- Hand lever of a welding table clamp. It turns about 80° on a 12 mm main pin and drives two cam plates. It shuts toward the clamp's rail, whose edge is 125 mm from the main pin.
- The arm's nose, 8.8 mm wide, lies between the lever's sides at the pin.
- The cam plates lie flat against the outside. With washers and pad they leave 14.4 mm for the lever's width.
- A 5 mm pin ties lever and cams, 34.5 mm from the main pin. A 9.5 mm long bush on it sets the gap between the lever's sides.
- A trigger, 8.8 mm wide, turns on that second pin inside the lever. It reaches 91 mm up from the main pin, and a 6.5 mm coil spring, 4.9 mm inside, pushes it out.
- Load: 400 N from a gloved hand, 155 mm from the main pin.
- Must survive spatter and knocks. 10,000 a year.

Only 14.4 mm is free across the lever, and 9.5 mm of that must stay open inside. Cheeks of 2 mm sheet give 13.5 mm. Plastic walls that thin would be weak, so the lever is S355, blanked and pressed to a channel, then powder coated.

The channel's back faces the rail, and its open side lets the trigger out. Beside the trigger it is about 24 mm deep, with a modulus near 440 mm³, its round bends counted. The hand's 400 N acts 80 mm further up, which gives 400 × 80 / 440 = 73 MPa.

Bare sheet edges would cut into the hand, so above the trigger both edges roll in to a 1.3 mm seam. The tip is about 190 mm from the pin, which leaves room for a whole hand above the trigger.

The inside bend radius is 4 mm, twice the sheet. The pin holes are pierced after forming, so that they line up. A pip 4 mm across, squeezed out of the back, centres the spring.

The part in CadQuery (millimetres):

```python
"""Lever."""

from math import cos, radians, sin
import cadquery as cq


def polar(radius, angle):
    return radius * cos(radians(angle)), radius * sin(radians(angle))


MAIN_D = 12
SMALL_D = 5
COATED_PLAY = 0.4
PAWL_PIVOT = polar(34.5, 125)
LEVER_T, LEVER_W, LEVER_BEND_R = 2, 13.5, 4
LEVER_BACK = [(-61, 27), (-50, 54, 30), (-36, 165, 100), (-25.5, 189.5, 6.5), (0, 196)]
GRIP_X = -23
GRIP = [(-13, 183, 3), (GRIP_X, 163, 60)]
LEVER_SIDE = [(-36, 200), *GRIP, (GRIP_X, 52.5, 40), (13.5, 9, 10), (8.5, -13.5, 8),
              (-27, -18, 3), (-27, -3.5, 10), (-61, 42), (-61, 200)]  # flat cheeks, with no joggle
ROLL_FROM, ROLL_TO, ROLL_R = 92, 102, 6.1  # above the trigger both edges roll in, and close the grip on the hand's side
PIP_D, PIP_H, PIT_D, PIT_DEPTH = 4, 2, 5, 1.2  # squeezed out of the lever's back for the spring's other end
SPRING_AT, SPRING_LEAN, SPRING_ROOM = (-26.1, 0, 62.3), 7.2, 20.7
SPRING_SEAT = cq.Plane(origin=SPRING_AT, xDir=(0, 1, 0),
                       normal=(-cos(radians(SPRING_LEAN)), 0, sin(radians(SPRING_LEAN))))  # square to the lever's back


def outline(corners):
    """A wire on XZ from corners, rounded where they have a radius."""
    face = cq.Face.makeFromWires(cq.Wire.makePolygon([cq.Vector(c[0], 0, c[1]) for c in corners], close=True))
    for x, z, *radius in corners:
        if radius:
            corner = min(face.Vertices(), key=lambda v: (v.Center() - cq.Vector(x, 0, z)).Length)
            face = face.fillet2D(radius[0], [corner])
    return cq.Workplane("XZ").add(face.outerWire()).toPending()


def lever_form(inset):
    """All that lies within the lever's back and cheeks, inset from their outside."""
    form = outline(LEVER_BACK + [(40, -40), (LEVER_BACK[0][0], -40)])
    if inset:
        form = form.offset2D(-inset, "intersection")
    return (
        form.extrude(LEVER_W / 2 - inset, both=True)
        .faces("|Y").edges().fillet(LEVER_BEND_R + LEVER_T - inset)
    )


def lever_channel(side):
    """The lever as pressed and pierced, its cheeks trimmed to these corners."""
    holes = (
        cq.Workplane("XZ")
        .circle((MAIN_D + COATED_PLAY) / 2)
        .moveTo(*PAWL_PIVOT).circle((SMALL_D + COATED_PLAY) / 2)
        .extrude(LEVER_W, both=True)
    )
    return (
        lever_form(0)
        .cut(lever_form(LEVER_T))
        .intersect(outline(side).extrude(LEVER_W, both=True))
        .cut(holes)
    )


(tip_x, tip_z, _), (_, knee_z, knee_r) = GRIP
# Sections of a cheek's edge, about the centre that it rolls round
flat, rolled = ((GRIP_X - ROLL_R - 0.1, LEVER_W / 2 - ROLL_R, z) for z in (ROLL_FROM, ROLL_TO))
edge = cq.Wire.makePolygon([
    cq.Vector(GRIP_X, 0, ROLL_TO),
    cq.Vector(GRIP_X, 0, knee_z),
    cq.Vector(2 * tip_x - GRIP_X, 0, 2 * tip_z - knee_z),
]).fillet(knee_r)

strip = cq.Workplane("XY", origin=rolled).moveTo(ROLL_R, 0).rect(2 * ROLL_R, 2 * LEVER_W).sweep(edge)
lever = (
    lever_channel(LEVER_SIDE)
    .cut(strip)
    .cut(cq.Workplane("XY", origin=flat)
         .box(2 * ROLL_R, 2 * LEVER_W, ROLL_TO - ROLL_FROM, centered=(False, True, False)))
)

lip = (
    cq.Workplane("XY", origin=rolled)
    .moveTo(ROLL_R, 0)
    .threePointArc(polar(ROLL_R, 45), (0, ROLL_R))
    .lineTo(0, ROLL_R - LEVER_T)
    .threePointArc(polar(ROLL_R - LEVER_T, 45), (ROLL_R - LEVER_T, 0))
    .close()
)
cheek = (
    cq.Workplane("XY", origin=flat)
    .moveTo(GRIP_X - flat[0], ROLL_R)
    .lineTo(0, ROLL_R)
    .lineTo(0, ROLL_R - LEVER_T)
    .lineTo(GRIP_X - flat[0], ROLL_R - LEVER_T)
    .close()
)
roll = (
    lip.sweep(edge)
    .intersect(outline(LEVER_SIDE).extrude(LEVER_W, both=True))
    .union(cq.Workplane(obj=cq.Solid.makeLoft([cheek.val(), lip.val()], True)))
)
lever = lever.union(roll).union(roll.mirror("XZ"))

# Pip for the spring, and the pit that its punch leaves
pip = (
    cq.Workplane(SPRING_SEAT).workplane(offset=SPRING_ROOM - PIP_H)
    .circle(PIP_D / 2).extrude(PIP_H + LEVER_T / 2)
)
pit = (
    cq.Workplane(SPRING_SEAT).workplane(offset=SPRING_ROOM + LEVER_T)
    .circle(PIT_D / 2).extrude(-PIT_DEPTH)
)

result = lever.union(pip).cut(pit)
```
